At each end of a 50 mm high beam, 12.2 mm thick over its paint, a bracket holds a 15 mm lead screw that turns by hand. Heights count from the beam's lower edge: the screw's axis is at 71.5 mm, and two M10 bolts cross the beam at 11.5 and 38.5 mm. A collar of 21 or 22 mm diameter on the screw pushes on the bracket's outer end with 2.9 kN along the beam, rubbing as it turns under grease. Along the beam the bracket may take up to 32 mm, centred on the bolts. An oily, damp workshop; 20,000 pieces a year.

One strap looped over the screw and clamped on both faces of the beam makes bearing, thrust face and mount without a weld. I bend 25 × 4 mm C45 round a mandrel to a 16 mm loop, which gives the screw 1 mm of play. All inside radii are 8 mm, twice the strap's thickness.

The legs stand 12.2 mm apart, so the bolts clamp them without much bending. Thrust at 71.5 mm loads the upper bolt with 2.9 × 60 / 27 = 6.4 kN. At that hole the two legs bend with 2.9 kN × 33 mm = 96 N m, or 124 MPa.

The 10.5 mm holes are a close fit, so the thrust can't cock the loop on the screw. They are drilled through both legs at once after bending, which keeps them in line. Quenching and tempering then harden the loop's end against the rubbing collar, and zinc protects the strap.

The part in OpenSCAD (millimetres):

```openscad
// Bracket. The origin is on the screw's axis, 71.5 above the beam's lower edge; x runs along the beam and z up.

$fn = 96;

BEAM_T = 12;
STRAP_W = 25;
STRAP_T = 4;
LOOP_D = 16;
BRACKET_BOLTS_Z = [11.5, 38.5];
M10_HOLE = 10.5;  // ISO 273 fine, so that the thrust can't cock a loop on the screw
COAT_ROOM = 0.2;  // for the beam's powder, between the legs
KNEE_R = 10;  // between loop and leg
LOOP_R = (LOOP_D + STRAP_T) / 2;
LEG_Y = (BEAM_T + COAT_ROOM + STRAP_T) / 2;
KNEE_ANGLE = acos((LEG_Y + KNEE_R) / (LOOP_R + KNEE_R));
KNEE_DROP = (LOOP_R + KNEE_R) * sin(KNEE_ANGLE);
SCREW_H = 71.5;

// Points of an arc from angle a to angle b, without its first point
function arc(centre, r, a, b) =
    let (n = ceil($fn * abs(b - a) / 360))
    [for (i = [1 : n])
        let (t = a + (b - a) * i / n)
        centre + r * [cos(t), sin(t)]];

// One face of the strap, from foot to foot, at a distance out from its middle
function strap_face(out) = concat(
    [[-LEG_Y - out, -SCREW_H], [-LEG_Y - out, -KNEE_DROP]],
    arc([-LEG_Y - KNEE_R, -KNEE_DROP], KNEE_R - out, 0, KNEE_ANGLE),
    arc([0, 0], LOOP_R + out, 180 + KNEE_ANGLE, -KNEE_ANGLE),
    arc([LEG_Y + KNEE_R, -KNEE_DROP], KNEE_R - out, 180 - KNEE_ANGLE, 180),
    [[LEG_Y + out, -SCREW_H]]
);

function reverse(points) = [for (i = [len(points) - 1 : -1 : 0]) points[i]];

module strap() {
    rotate([90, 0, 90])
        linear_extrude(STRAP_W, center = true)
            polygon(concat(strap_face(STRAP_T / 2), reverse(strap_face(-STRAP_T / 2))));
}

module bracket() {
    difference() {
        strap();
        for (z = BRACKET_BOLTS_Z)
            translate([0, 0, z - SCREW_H])
                rotate([90, 0, 0])
                    cylinder(h = 4 * LEG_Y, d = M10_HOLE, center = true);
    }
}

bracket();
```
